A golf bag of up to 20 kg, 230 to 280 mm in diameter, stands on this part at the front of a trolley. It leans back at 45 degrees.

Take as datum the point where the lowest line of the bag's side meets the plane of its foot. The steel seat below is flat, 90 mm wide, runs from 36 mm below the foot's plane to 66 mm above it, and lies 13 mm under that lowest line. It has four M5 holes, 25 mm either side of the middle, 14 and 52 mm up the bag from the foot. The front wheel is 130 mm in diameter and 70 mm wide; its axle is 110 mm below the foot's plane and 45 mm under the lowest line.

When the trolley is folded, a catch with barbs 16.4 mm wide hooks behind an edge in the middle. That edge must be 79 mm out from the lowest line and 11 mm below the foot's plane.

A 5 mm elastic cord has to be held on each side. Mud, sun and hosing. 3,000 a year.

A trough with a shelf across its foot holds the bag. It is one polypropylene moulding, tough against knocks and easy to hose clean. It is black and UV-stabilised, as plain polypropylene turns brittle in the sun.

The trough has a radius of 160 mm, so a 280 mm bag settles in it. Its wings reach 134 mm to each side, with a 3 mm skin over ribs, 13 mm deep in all. Each wing has an eye for the cord.

The shelf is 88 mm wide and stands out 82 mm. Its face is 4.3 mm thick, thinning to 3.5 mm near the tip, and is backed by two ribs and two flanges that are 26 mm deep at the root and 11 mm at the tip. On the slope 139 N press squarely on it; at half its length they bend the root to about 2.5 MPa, low enough for a load that stands for hours.

The pockets behind the shelf are formed by a slide. They end in a 3 mm lip, which is the catch's edge. The screw heads sink into wells, away from the bag.

The model, in CadQuery:

```python
"""Lower cradle. A ribbed shell with two wings. The bag stands on its shelf, which also guards the front wheel: 20 kg bend its root to about 2.5 MPa."""

from math import radians, sqrt, tan
import cadquery as cq

M5_HOLE = 5.5
DRAFT = 0.6
SEAT_R = 160
SEAT_DEPTH = 13
SEAT_HALF = 134
SHELF_L = 82
SHELF_HALF, SHELF_T, SHELF_RIBS, SHELF_RIB_X, SHELF_LIP, SHELF_BLEND = 44, 4.3, (26, 11), 14, 3, 4  # the ribs are that deep at root and tip
SEAT_SCREW_X, SEAT_SCREW_YS = 25, (14, 52)
SEAT_SCREWS = [(side * SEAT_SCREW_X, y) for side in (-1, 1) for y in SEAT_SCREW_YS]
CORD_EYE = (122, 47)
SIDES = (1, -1)


def rectangle(w, h, at=(0, 0)):
    return cq.Workplane("XY").center(*at).rect(w, h).val()


def outline(corners):
    """A polygon; a third number rounds that corner."""
    points = [cq.Vector(corner[0], corner[1], 0) for corner in corners]
    face = cq.Face.makeFromWires(cq.Wire.makePolygon(points, close=True))
    for point, (_, _, *radius) in zip(points, corners):
        if radius:
            vertex = min(face.Vertices(), key=lambda v: (v.Center() - point).Length)
            face = face.fillet2D(radius[0], [vertex])
    return face.outerWire()


def tapered(wire, z0, z1, draft=1):
    """The outline at z0, drawn in by the draft on its way to z1."""
    solid = cq.Workplane("XY").add(wire).toPending().extrude(abs(z1 - z0), taper=draft)
    return (solid if z1 > z0 else solid.mirror("XY")).translate((0, 0, z0))


def peg(d, z0, z1, draft=0):
    """A round boss or hole of diameter d at z0; a negative draft widens it toward z1."""
    height = abs(z1 - z0)
    base, direction = cq.Vector(0, 0, z0), cq.Vector(0, 0, 1 if z1 > z0 else -1)
    if not draft:
        return cq.Solid.makeCylinder(d / 2, height, base, direction)
    return cq.Solid.makeCone(d / 2, d / 2 - height * tan(radians(draft)), height, base, direction)


def seat_outline(inset=0):
    half = [(SHELF_HALF + 2, -SHELF_RIBS[0] - 2, 5), (48, 36, 14), (96, 42, 40), (SEAT_HALF, 30, 9), (SEAT_HALF, 58, 11), (92, 72, 60)]
    plan = outline(half + [(-x, *rest) for x, *rest in half[::-1]])
    return plan.offset2D(-inset, "intersection")[0] if inset else plan


def seat_barrel(depth):
    """The bag's room, grown by that depth."""
    return cq.Solid.makeCylinder(SEAT_R + depth, 300, cq.Vector(0, -100, SEAT_R), cq.Vector(0, 1, 0))


def shelf_pockets():
    """Three pockets behind the shelf leave two ribs, two flanges and a lip across its tip."""
    edge, top, rib = SHELF_HALF - SHELF_T, SHELF_L - SHELF_LIP, 1.2
    inner, outer = [(x, SEAT_R + 0.3 - sqrt(SEAT_R ** 2 - x ** 2)) for x in (SHELF_RIB_X + rib, edge)]
    middle = outline([(0, 0.1), (SHELF_RIB_X - rib, inner[1] - 0.3, 1), (SHELF_RIB_X - rib, top, 1), (rib - SHELF_RIB_X, top, 1), (rib - SHELF_RIB_X, inner[1] - 0.3, 1)])
    right = outline([(*inner, 1), (*outer, 1), (edge, top, 10), (inner[0], top, 1)])
    pockets = [tapered(plan, SHELF_RIBS[0] + 1, SHELF_T, DRAFT).rotate((0, 0, 0), (1, 0, 0), 90) for plan in (middle, right)]
    return [*pockets, pockets[1].mirror("YZ")]


half, (root, tip) = SHELF_HALF, SHELF_RIBS

hollow = tapered(seat_outline(2.8), -SEAT_DEPTH, SHELF_L + 3, 1).cut(seat_barrel(3))
for x, y, w, h in ((0, 33, 110, 2.4), (0, -SHELF_RIBS[0] / 2, 94, 2.4), (0, 22, 2.4, 116)):
    hollow = hollow.cut(tapered(rectangle(w, h, (x, y)), 8, -SEAT_DEPTH, 1))

cradle = (
    tapered(seat_outline(), -SEAT_DEPTH, SHELF_L + 3, 1)
    .cut(seat_barrel(0))
    .cut(hollow)
    .intersect(seat_barrel(SEAT_DEPTH + 0.01))
)

shelf_side = (
    cq.Workplane("YZ")
    .polyline([(1, -2), (1, SHELF_L), (0.1 - tip, SHELF_L), (-tip, SHELF_L - SHELF_LIP), (-root, -2)])
    .close()
    .extrude(half, both=True)
)
shelf = (
    tapered(outline([(-half, -root - 1), (half, -root - 1), (half, 0, 4), (-half, 0, 4)]), -2, SHELF_L, DRAFT)
    .intersect(cq.Workplane("XY").box(2 * half + 2, 4 * root, 2 * SHELF_L).edges("|Y").fillet(14))
    .intersect(shelf_side)
    .intersect(seat_barrel(1.5))
)
for pocket in shelf_pockets():
    shelf = shelf.cut(pocket)
cradle = cradle.union(shelf)

blend = (
    cq.Workplane("XY", origin=(0, 0, SEAT_R))
    .moveTo(SEAT_R + 1, -1)
    .lineTo(SEAT_R + 1, SHELF_BLEND + 1)
    .lineTo(SEAT_R, SHELF_BLEND + 1)
    .lineTo(SEAT_R, SHELF_BLEND)
    .tangentArcPoint((SEAT_R - SHELF_BLEND, 0), relative=False)
    .lineTo(SEAT_R - SHELF_BLEND - 1, 0)
    .lineTo(SEAT_R - SHELF_BLEND - 1, -1)
    .close()
    .revolve(360, (0, 0, 0), (0, 1, 0))
    .intersect(tapered(rectangle(2 * half - 10, 20), -2, 20, 1))
)
cradle = cradle.union(blend)

# The screws' bosses, and a rib from each front one that bears on the steel seat under the shelf.
for x, y in SEAT_SCREWS:
    boss = cq.Workplane(obj=peg(16.8, 3, -SEAT_DEPTH, 2).translate(cq.Vector(x, y, 0)))
    cradle = cradle.union(boss.cut(seat_barrel(1.5)))
for side in SIDES:
    rib = rectangle(2.6, SEAT_SCREW_YS[0] + root, (side * SEAT_SCREW_X, (SEAT_SCREW_YS[0] - root) / 2))
    cradle = cradle.union(tapered(rib, 3, -SEAT_DEPTH, 1).cut(seat_barrel(1.5)))

for x, y in SEAT_SCREWS:
    cradle = cradle.cut(peg(11, 3 - SEAT_DEPTH, 8, -2).translate(cq.Vector(x, y, 0)))
    cradle = cradle.cut(peg(M5_HOLE, -SEAT_DEPTH, 0).translate(cq.Vector(x, y, 0)))
for side in SIDES:
    cradle = cradle.cut(peg(7, 35, 80, -1).translate(cq.Vector(side * CORD_EYE[0], CORD_EYE[1], 0)))

result = cradle
```
